At the root of a nodding dinosaur neck, the foam hide needs a former that moves with the neck. It stands upright, 24 mm ahead of the level shaft on which the neck pivots. From that shaft's axis, it must go round the shaft's ends at 135 mm to each side, a post whose top is 191 mm above and a lever that reaches 213 mm below. It is held by a 6 mm cross stay, 79 mm above the axis, and by four 6 mm rods that run along its inside to the neck's middle and front hoops. The hide's outside at this place is an oval about 440 mm wide and 590 mm high, widest level with the axis and reaching 330 mm below it, and the foam should be at least 30 mm thick. Thirty a year.

What must fit inside is much taller than it is wide. A circle round it all would have to be over 400 mm across and would leave hardly any foam at the sides, so the former is an oval.

It is 6 mm S235 rod, bent to two half circles of 178 mm radius whose centres stand 95 mm apart, and butt-welded where the ends meet. The centreline measures 356 × 451 mm. Inside, that leaves 40 mm beside the shaft's ends and about 20 mm both over the post and under the lever. Outside, some 38 mm of foam remains at the sides.

Lower down, the hide narrows faster than the oval, and this limits how far apart the centres may stand. At 145 mm, only some 16 mm of foam would be left about 190 mm below the axis, 14 mm too little. At 95 mm, at least 30 mm is left all round. So that the rods stay straight, the middle hoop's designer is asked to raise its lower centre by 21 mm, to 42 mm below the axis.

With only two straights and one radius, the bender needs a single setting. The rod carries only foam, and it welds directly to a stay of the same size.

CAD program (OpenSCAD, mm):

```openscad
/*
Neck rear hoop.

Drawn lying flat about its own middle, with its length along y. In place it stands upright,
and that middle is 12 mm below the pivot shaft's axis and 24 mm ahead of it.
*/

$fn = 96;

ROD = 6;
NECK_REAR_HOOP = [178, 810, 905];  // radius, low, high


module oval_hoop(radius, low, high) {
    rod_steps = $fn / 2;
    bend_steps = $fn * 5 / 4;  // per half turn
    sections = 2 * (bend_steps + 1);

    // Rings of points around the rod, through one round end and then the other
    points = [
        for (end = [0, 1], i = [0 : bend_steps], j = [0 : rod_steps - 1])
            let (
                turn = 180 * (end + i / bend_steps),
                around = 360 * j / rod_steps,
                reach = radius + ROD / 2 * cos(around),
                middle = (1 - 2 * end) * (high - low) / 2
            )
            [reach * cos(turn), middle + reach * sin(turn), ROD / 2 * sin(around)]
    ];

    // The straight sides join the last ring of each end to the first of the other
    faces = [
        for (i = [0 : sections - 1], j = [0 : rod_steps - 1])
            let (
                here = i * rod_steps,
                next = (i + 1) % sections * rod_steps,
                k = (j + 1) % rod_steps
            )
            [here + j, here + k, next + k, next + j]
    ];

    polyhedron(points, faces, convexity = 4);
}


oval_hoop(NECK_REAR_HOOP[0], NECK_REAR_HOOP[1], NECK_REAR_HOOP[2]);
```
